We need the piece that carries the main wheel's axle, the winding shaft with its pawl, and the spindle's top end above the base plate of a gramophone motor. The governor and speed lever stand on the plate itself. Datum: spindle axis (z) and the plate's board side; mm.

- Plate seat: z 10. M6 screws come up at (−81, −33), (−62, −51), 20 mm long from z 0; 4 mm dowels stand 5 proud at (−52, −32), (−54, −72). An M6 screw end pokes up at (−69, −70).
- Spindle: 5.96 journal ending at z 118.1, then a 5.5 ball and an M8×1 plug, 10.2 long under its 15.5 head.
- Fixed axle: 9.48, along y at x −65.5, z 84; parts on it start at y −9.1; an M5 screw from +x at y −14.5 locks it.
- Winding shaft: 9.46, x −65.5, z 34.5, between a pinion at y −19.8 and a collar at y −98.2.
- Pawl stud: M4, x −71, z 56, seat y −14. Its spring, 4.4 across, seats at (−62, −12.9), z 76.5.
- Main wheel: 124.4 across, 3.4 thick, on the axle at y 0.

Loads: 81 N up the spindle, 100 N at the crank. 20,000 yearly.

Spindle, axle, winding shaft and pawl have to hold their places round a large wheel. I use one grey iron sand casting, painted, and let the spindle and winding shaft run in the iron.

A 6 mm wall carries axle, pawl and the inner end of the winding shaft. A 7 mm web rises from the foot, stiffens the wall and curves over into a 20 mm boss above the spindle. The casting is hollowed to clear the main wheel by 3 mm, since rough iron can't be trusted closer.

The winding shaft's two bearings, in the wall and in an ear at y −81 to −98, are drilled 9.5 mm on one line. Their middles are 66 mm apart, which steadies the shaft against the crank.

The boss top is at z 134, which leaves the ball 0.2 mm of play when the plug's head seats. Counterbores of 8.1 × 1.5 and 4.1 × 1 mm take the plain necks of plug and stud, so both go down to their shoulders. A 7 mm pocket clears the board screw's end.

The model, in FreeCAD:

```python
"""Bracket."""

import FreeCAD as App
import Part
from FreeCAD import Vector
from math import cos, radians, sin, tan

SEAT = 10
MOUNTS = [(69, -70), (0, 62), (-69, -70)]  # M6, for the motor board
FOOT_SCREWS = [(-81, -33), (-62, -51)]
DOWELS = [(-52, -32), (-54, -72)]
DOWEL_D = 4
DOWEL_FIT = 0.01
DOWEL_DEPTH = 8
WALL_FRONT, WALL_BACK, WALL_LEFT, FOOT_TOP = -27, -21, -89.5, 25
ARM_LOW, ARM_TOP, ARM_D = 113, 134, 20
EAR_FRONT, EAR_BACK, EAR_D = -98, -81, 17
AXLE_FACE, PAWL_FACE, SHAFT_FACE, BOSS_D, LOCK_Y = -9.4, -14, -20, 22, -14.5
WHEEL_ROOM, MOUNT_ROOM = 3, (7, 10)  # cast clearance round the main wheel, and a pocket over the mounting screw under the foot
PLUG_RELIEF, STUD_RELIEF, RELIEF_PLAY = 1.5, 1, 0.1  # counterbores for the plain necks of plug and pawl stud, so that their shoulders seat
WEB = [  # the web's middle line x, z, its slope, its thickness, its front and back y, and the size of its blend into the wall
    (-41, 5, 98, 7, -81, -20, 4), (-42.7, 18, 98, 7, -88, -20, 4), (-44.3, 30, 98, 7, -93, -20, 4), (-45.2, 36, 98, 7, -76, -20, 4),
    (-46.3, 44, 98, 7, -66, -20, 4), (-48.3, 57, 98, 7, -63.5, -20, 4), (-50.5, 71, 98, 7, -60, -20, 4), (-52.3, 85, 92, 7, -56.5, -20, 4),
    (-50.7, 99.5, 74, 7, -54.5, -20, 4), (-44.5, 113, 53, 7, -53.5, -20, 4), (-34, 123, 30, 7.5, -49, -20, 3), (-21, 127, 6, 11, -40.5, -18.5, 1.2),
    (-9, 125, 0, 15.5, -26, -6, 0.6), (5, 123.3, 0, 18, -8.3, 7, 0.6)]
WHEEL = dict(module=1.5, teeth=68, helix=-34, pressure_angle=14.5, shift=0.25, backlash=0.15, topped=1.2)
WINDER = dict(module=1, teeth=66, helix=0, pressure_angle=20, shift=0, backlash=0.1, topped=0)
PINION = WINDER | dict(teeth=33)
WHEEL_T = 3.42
MAIN_WORM = dict(wheel=WHEEL, starts=3, d=10.46, root=6.2, play=0.3, start=62, end=99)


def centres(w):
    """From a worm's axis to its wheel's."""
    g, angle = w["wheel"], radians(abs(w["wheel"]["helix"]))
    return round(g["module"] / 2 * (g["teeth"] / cos(angle) + w["starts"] / sin(angle)), 2)


AXLE_X = -centres(MAIN_WORM)
AXLE_Z = 84
LOCK_D = 5
SHAFT_Z = AXLE_Z - (WINDER["teeth"] + PINION["teeth"]) / 2
SHAFT_D = 9.5
PAWL_X = AXLE_X - 5.5
PAWL_Z = 56
PAWL_T = 1.9
TANG_X = 9
POCKET_Z = 76.5
POCKET_D = 4.6
PAWL_Y, STUD_THREAD = PAWL_FACE + 0.2, (4, 0.7)
TOP_D = 6
PLUG_THREAD = (8, 1)
PLUG_TAP = 11.7
PLUG_DRILL = 13.3


def rounded(corners, origin=Vector(0, 0, 0), across=Vector(1, 0, 0), up=Vector(0, 0, 1)):
    """A closed wire from corners (x, y) or (x, y, radius), with x across and y up."""
    points = [origin + across * c[0] + up * c[1] for c in corners]
    edges, first, last = [], None, None
    for i, (corner, p) in enumerate(zip(corners, points)):
        start = end = p
        arc = None
        if len(corner) == 3:
            r = corner[2]
            a = (points[i - 1] - p).normalize()
            b = (points[(i + 1) % len(points)] - p).normalize()
            half = a.getAngle(b) / 2
            start, end = p + a * (r / tan(half)), p + b * (r / tan(half))
            middle = p + (a + b).normalize() * (r / sin(half) - r)
            arc = Part.Arc(start, middle, end).toShape()
        if last is None:
            first = start
        else:
            edges.append(Part.makeLine(last, start))
        if arc:
            edges.append(arc)
        last = end
    edges.append(Part.makeLine(last, first))
    return Part.Wire(edges)


def turned(profile, at=Vector(0, 0, 0), along=Vector(0, 0, 1)):
    """Revolves corners (radius, z) or (radius, z, rounding) about z, then stands the solid at a point, along a direction."""
    solid = Part.Face(rounded(profile)).revolve(Vector(0, 0, 0), Vector(0, 0, 1), 360)
    solid.Placement = App.Placement(at, App.Rotation(Vector(0, 0, 1), along))
    return solid


def lofted(wires):
    """A smooth solid through wires."""
    return Part.makeLoft(wires, True, False, False, 8)


def drill(at, along, d, depth, point=True):
    """A drilled hole to cut."""
    return turned([(0, 0), (d / 2, 0), (d / 2, depth), (0, depth + 0.3 * d * point)], Vector(*at), Vector(*along))


def outside(g):
    """A gear's outside diameter."""
    pitch_radius = g["module"] / cos(radians(g["helix"])) * g["teeth"] / 2
    return round(2 * (pitch_radius + (1 + g["shift"]) * g["module"] - g["topped"]), 2)


def blended(rows, count):
    """Sections along a cubic B-spline over the rows."""
    beyond = lambda a, b: [2 * u - v for u, v in zip(a, b)]
    rows = [beyond(*rows[:2]), *rows, beyond(*rows[:-3:-1])]
    for x in (i * (len(rows) - 3) / count for i in range(count + 1)):
        k = min(int(x), len(rows) - 4)
        t = x - k
        weights = (1 - t) ** 3, 3 * t**3 - 6 * t**2 + 4, -3 * t**3 + 3 * t**2 + 3 * t + 1, t**3
        yield [sum(w * v for w, v in zip(weights, column)) / 6 for column in zip(*rows[k:k + 4])]


def bracket_casting():
    def section(x, z, slope, thick, front, back, blend):
        inner, thin, knee = -thick / 2, thick / 2 - (back - front) * tan(radians(1.1)), back - 6
        edge = min(thin - 0.2, 2.5)
        return rounded(
            [(back, inner, 1.5), (back, blend - inner, 1.5), (knee, blend - inner - 0.1, 1), (knee - 4, -inner - 0.2, 5), (front, thin, edge), (front, -thin, edge)],
            Vector(x, 0, z), Vector(0, 1, 0), Vector(-sin(radians(slope)), 0, cos(radians(slope))))

    def boss(x, z, d, start, end, back=0.5):
        length = abs(end - start)
        profile = [(0, 0), (d / 2, 0, back), (d / 2 - length * tan(radians(1.5)), length), (0, length)]
        return turned(profile, Vector(x, start, z), Vector(0, end - start, 0))

    outline = rounded(
        [(WALL_LEFT, SEAT - 3), (-41, SEAT - 3), *[row[:2] for row in WEB[7:11]], (-21, 127), (-21, 131.6), (WALL_LEFT, 129, 45)],
        Vector(0, WALL_BACK, 0))
    wall = Part.Face(outline).extrude(Vector(0, WALL_FRONT - WALL_BACK, 0))

    def rim(edge):
        """Whether an edge runs round the left or the top of the wall's front or back."""
        c = edge.CenterOfMass
        return abs(c.y - (WALL_FRONT + WALL_BACK) / 2) > 1 and (c.x < -70 and c.z > SEAT or c.z > 129.6)

    wall = wall.makeFillet(2, [e for e in wall.Edges if rim(e)])

    foot = lofted([
        rounded([(left, SEAT - 3), (-41.5, SEAT - 3), (-43.5, top), (left, top, 2)], Vector(0, y, 0))
        for y, left, top in ((-24, WALL_LEFT + 0.5, FOOT_TOP + 1), (-46, -84, FOOT_TOP + 0.4), (-68, -76, FOOT_TOP - 0.2), (-82.5, -69.5, FOOT_TOP - 0.6))])

    ear = lofted([
        rounded([(front, low + 0.5, 2), (-81.8, low, 1), (-82.5, high, 2), (front + 2, high - 0.5, 2)], Vector(x, 0, 0), Vector(0, 1, 0))
        for x, front, low, high in ((-43.5, -88.5, 15, 33), (AXLE_X, -93, 22.5, 38))])
    ear = ear.fuse(boss(AXLE_X, SHAFT_Z, EAR_D + 1, EAR_BACK, EAR_FRONT, 4))

    web = lofted([section(*row) for row in blended(WEB, 39)])
    arm = turned([(0, ARM_LOW), (ARM_D / 2, ARM_LOW, 1.5), (ARM_D / 2, ARM_TOP, 1), (0, ARM_TOP)])

    def joint(edge):
        """Whether an edge lies on both web and arm."""
        middle = Part.Vertex(edge.valueAt(edge.getParameterByLength(edge.Length / 2)))
        return web.distToShape(middle)[0] < 0.005 and arm.distToShape(middle)[0] < 0.005

    casting = web.fuse(arm)
    casting = casting.makeFillet(2, [e for e in casting.Edges if joint(e)])
    casting = casting.cut(drill((AXLE_X, -WHEEL_T / 2 - WHEEL_ROOM, AXLE_Z), (0, 1, 0), outside(WHEEL) + 2 * WHEEL_ROOM, ARM_D, False))
    return casting.multiFuse([
        wall,
        foot,
        *ear.Solids,
        boss(AXLE_X, SHAFT_Z, EAR_D, WALL_BACK - 1, SHAFT_FACE),
        boss(AXLE_X, AXLE_Z, BOSS_D, WALL_BACK - 1, AXLE_FACE),
        boss(PAWL_X, PAWL_Z, 11, WALL_BACK - 1, PAWL_FACE),
    ])


top = (0, 0, ARM_TOP)
holes = [
    Part.makeBox(300, 300, SEAT, Vector(-150, -150, 0)),
    drill(top, (0, 0, -1), TOP_D, ARM_TOP - ARM_LOW + 1, False),
    drill(top, (0, 0, -1), PLUG_THREAD[0] - PLUG_THREAD[1], PLUG_DRILL, False),
    drill(top, (0, 0, -1), PLUG_THREAD[0], PLUG_TAP, False),
    drill(top, (0, 0, -1), PLUG_THREAD[0] + RELIEF_PLAY, PLUG_RELIEF, False),
    *[drill((AXLE_X, AXLE_FACE, z), (0, -1, 0), SHAFT_D, AXLE_FACE - EAR_FRONT) for z in (AXLE_Z, SHAFT_Z)],
    drill((PAWL_X, PAWL_FACE, PAWL_Z), (0, -1, 0), STUD_THREAD[0], PAWL_FACE - WALL_FRONT + 1),
    drill((PAWL_X, PAWL_FACE, PAWL_Z), (0, -1, 0), STUD_THREAD[0] + RELIEF_PLAY, STUD_RELIEF, False),
    drill((AXLE_X, LOCK_Y, AXLE_Z), (1, 0, 0), LOCK_D, BOSS_D / 2, False),
    drill((PAWL_X + TANG_X, PAWL_Y + PAWL_T / 2, POCKET_Z), (0, 0, -1), POCKET_D, 6, False),  # pawl spring's pocket
    *[drill((x, y, SEAT), (0, 0, 1), 6, FOOT_TOP - SEAT + 2, False) for x, y in FOOT_SCREWS],
    *[drill((x, y, SEAT), (0, 0, 1), DOWEL_D + 2 * DOWEL_FIT, DOWEL_DEPTH) for x, y in DOWELS],
    drill((*MOUNTS[2], SEAT), (0, 0, 1), *MOUNT_ROOM),
]

bracket = bracket_casting()
for hole in holes:
    bracket = bracket.cut(hole)

result = bracket.removeSplitter()
Part.show(result)
```
